Stainless M5 screws pass right through a satellite's honeycomb platform to hold paddle hinges and cover posts. Tightened on the bare sandwich, they would crush it.
- Platform: 18 mm thick, with 1 mm laminate skins on a soft nylon core.
- Holes: 11.2 mm, straight through skins and core.
- The part must take the full clamping force of the screw, end flush with both skins, and stay put in the core when the hinge pulls or the screw is turned.
- Vacuum and wide temperature swings.
- Twelve per satellite, 24 a year.

The screw's force has to go from face to face through metal, so the part is a tube exactly as long as the platform is thick, 18 mm, with a 5.5 mm bore for the M5 screw.

Its ends are 11 mm across and 3 mm long, which centres them in the skins with 0.1 mm a side. Between them the middle is turned down by 1.3 mm. Potting resin in that waist locks the part into the honeycomb, so it can't pull out even if the bond to the metal is poor.

With plain ends, though, the resin would have no way in but the 0.1 mm gap round them, and the smooth round waist would resist turning by its bond alone. So one end has two notches in its rim, opposite each other, 2 mm wide, 1.2 mm deep and the full 3 mm long. That opens them into the waist, while the cutter stays 0.1 mm clear of its surface. Resin is injected through one until it rises from the other, and what sets in them keeps the part from turning.

The waist is the weakest section, with π x (4.2² - 2.75²) = 32 mm². In 6061-T6 it yields at about 8.7 kN, above the 6.4 kN at which a stainless M5 screw itself gives. Each piece is turned, drilled and parted from bar, notched with a 2 mm cutter, then tumbled.

CAD program (CadQuery, mm):

```python
"""Spool."""

import cadquery as cq

CLEAR = {2: 2.4, 3: 3.4, 4: 4.5, 5: 5.5, 6: 6.6, 8: 9}
DECK_T = 18
INSERT_D = 11
NOTCH_W, NOTCH_DEPTH = 2, 1.2  # one lets the resin in, the other the air out

bore = CLEAR[5]

r = INSERT_D / 2

spool = (
    cq.Workplane("XZ")
    .polyline([
        (bore / 2, 0),
        (r, 0),
        (r, 3),
        (r - 1.3, 3),
        (r - 1.3, DECK_T - 3),
        (r, DECK_T - 3),
        (r, DECK_T),
        (bore / 2, DECK_T),
    ])  # the waist holds the potting
    .close()
    .revolve(360, (0, 0), (0, 1))
)

notches = (
    cq.Workplane("XY", origin=(0, 0, DECK_T))
    .rarray(1, 2 * r, 1, 2)
    .box(NOTCH_W, 2 * NOTCH_DEPTH, 8)  # runs out into the waist
)

result = spool.cut(notches)
```
